- Carries the control board on the back of a desktop robot arm, and must come off without tools.
- Datum: centre of the face toward the arm; x is the sliding direction.
- Board: 42 × 33 mm, four holes at 37 × 28, on brass hexagon spacers, 5 across flats and 6 long, M2.5. The spacers must not turn or pull out when screwed.
- Groove in the arm: dovetail along x, 3.4 deep. It is 15.8 wide for the first 1 mm from the mouth and 18.2 for the last 1 mm to the floor, with sloping flanks between. It is open toward −x and closed at x = 9.
- For a catch, the arm has a notch 0.8 deep and 5.8 wide, centred 13 above the middle. Its square end lies at x = −11.1.
- Load: tugs on the supply and USB leads. No rattle.
- Indoors, 1,000 a year.

A plate of 51 × 42 × 4 mm holds the board, with a dovetail on its other face. I print it in PLA, lying on the board's side with the dovetail on top.

Printed fits vary, so thin crush ribs take up the play. They bite 0.04 mm a side on the dovetail's foot and on each flat of the spacers. The spacers sit 3.4 mm deep in hexagonal seats, which keeps them from turning.

The latch is a tongue cut free on three sides, 20 mm long, 5 wide and 2.8 thick. Its barb has a square ledge of 0.6 mm against pulling out and a 25° ramp for sliding in. Lifting the tongue frees the plate, but no finger can reach the tongue itself: the arm's face lies behind it, and the board covers it at 6 − 3.4 = 2.6 mm, over slits of 0.8 mm. So its free end has a tab 10 mm wide and 2.8 thick, which runs out through the plate's upper edge between 0.8 mm slits and stands 6 mm past it. The arm's face ends 19.6 mm above the middle, below that edge, so a fingertip can get behind the tab and pull.

The tab stiffens the tongue's outer 10 mm, so the inner 10 mm do the bending. A pull on the tab also twists them, and the barb's far edge lags by about a fifth, so the barb's middle must rise 0.6 / 0.81 = 0.74 mm. The legs of the board's sockets end 1 mm off the tongue, which leaves room for that. The root's strain is half the thickness times the lift, over the bend's effective length and its distance from the barb: 1.4 × 0.74 / (6.7 × 15.3) = 1.0%, along the layers, which PLA stands. It takes a pull of about 13 N; sliding in strains the root less. The release is still to be tested.

The model, in CadQuery:

```python
"""Board plate."""

import math
import cadquery as cq

FIT = 0.2
LEAD_IN = 0.5
CRUSH, CRUSH_RIB, CRUSH_ROOM = 0.04, 1, 0.25  # ribs of printed press fits: bite a side, to which printing adds 0.05 to 0.1; width; room beside them
PLATE_SIZE = (51, 42, 4)
PLATE_R = 6
DOVETAIL_NECK, DOVETAIL_FOOT, DOVETAIL_DEPTH, DOVETAIL_LENGTH = 15.8, 18.2, 3.4, 18
TONGUE_X, TONGUE_Y, TONGUE_SIZE, TONGUE_SLIT = (-11, 9), 13, (5, 2.8), 0.8  # catch of the plate: tip and root, middle, width and thickness
BARB, BARB_LAND, BARB_LEAD = 0.6, 1, 25  # square ledge, crest, and angle of the lead-in
TAB_WIDTH, TAB_OUT = 10, 6  # finger tab at the tongue's free end: width, and how far it stands past the plate's upper edge
SPACER_FLATS = 5
SPACER_SUNK = 3.4
SPACER_RIB = 2
BOARD_HOLES = (37, 28)


def both_sides(half):
    """A closed outline from its half at +y."""
    return [*half, *[(x, -y) for x, y in reversed(half) if y]]


def dovetail(play, relief=0):
    """The dovetail's outline seen along its groove, with the groove's mouth at x = 0 and its floor toward -x; with relief at the neck, the foot's edges are crush ribs."""
    neck, foot = DOVETAIL_NECK / 2 + play - relief, DOVETAIL_FOOT / 2 + play
    half = [(0, neck), (-1, neck), (CRUSH_RIB - DOVETAIL_DEPTH, foot), (-DOVETAIL_DEPTH - play, foot)]
    return both_sides(half)


def barb(play=0):
    """The barb on the plate's tongue, in the plate's coordinates; with play, its notch in the arm."""
    height, root = BARB + play, PLATE_SIZE[2] - TONGUE_SIZE[1]
    start = TONGUE_X[0] - play / 2
    crest = start + BARB_LAND + 2 * play
    return (
        cq.Workplane("XZ", origin=(0, TONGUE_Y, 0))
        .polyline([(start, root), (start, -height), (crest, -height), (crest + (height + root) / math.tan(math.radians(BARB_LEAD)), root)])
        .close()
        .extrude(TONGUE_SIZE[0] / 2 + 2 * play, both=True)
    )


width, height, thick = PLATE_SIZE
plate = (
    cq.Workplane()
    .box(width, height, thick, centered=(True, True, False))
    .edges("|Z")
    .fillet(PLATE_R)
    .faces("|Z")
    .edges()
    .chamfer(LEAD_IN)
)
plate = plate.union(
    cq.Workplane(cq.Plane((0, 0, 0), (0, 0, 1), (-1, 0, 0)))
    .polyline(dovetail(CRUSH, CRUSH_ROOM))
    .close()
    .extrude(DOVETAIL_LENGTH / 2, both=True)
)

tip, root = TONGUE_X
# the tongue is cut free on three sides, and bends along the layers
plate = plate.cut(
    cq.Workplane(origin=(tip - TONGUE_SLIT, TONGUE_Y, 0))
    .box(root - tip + TONGUE_SLIT, TONGUE_SIZE[0] + 2 * TONGUE_SLIT, thick, centered=(False, True, False))
)
# the tab's way out through the upper edge
plate = plate.cut(
    cq.Workplane(origin=(tip - TONGUE_SLIT, TONGUE_Y, 0))
    .box(TAB_WIDTH + 2 * TONGUE_SLIT, height, thick, centered=False)
)
plate = plate.union(
    cq.Workplane(origin=(tip, TONGUE_Y, thick - TONGUE_SIZE[1]))
    .box(root - tip, *TONGUE_SIZE, centered=(False, True, False))
)
# a fingertip behind this tab lifts the barb
plate = plate.union(
    cq.Workplane(origin=(tip, TONGUE_Y, thick - TONGUE_SIZE[1]))
    .box(TAB_WIDTH, height / 2 + TAB_OUT - TONGUE_Y, TONGUE_SIZE[1], centered=False)
)
plate = plate.union(barb())

# seats of the spacers, with a crush rib on each flat
ribs = (
    cq.Workplane()
    .polarArray(SPACER_FLATS / 2 - CRUSH + CRUSH_RIB / 2, 0, 360, 6)
    .rect(CRUSH_RIB, SPACER_RIB)
    .extrude(-SPACER_SUNK)
)
corner = (SPACER_FLATS / 2 + CRUSH_ROOM) / math.cos(math.radians(30))
seat = (
    cq.Workplane()
    .polyline([(corner * math.cos(math.radians(a)), corner * math.sin(math.radians(a))) for a in range(30, 390, 60)])
    .close()
    .extrude(-SPACER_SUNK)
    .cut(ribs)
)
top = cq.Workplane(origin=(0, 0, thick))
plate = plate.cut(top.rarray(*BOARD_HOLES, 2, 2).eachpoint(lambda loc: seat.val().moved(loc), True))
plate = (
    plate.copyWorkplane(top)
    .rarray(*BOARD_HOLES, 2, 2)
    .cskHole(SPACER_FLATS - 2 * LEAD_IN, SPACER_FLATS + 4 * FIT, 90)
)

result = plate
```
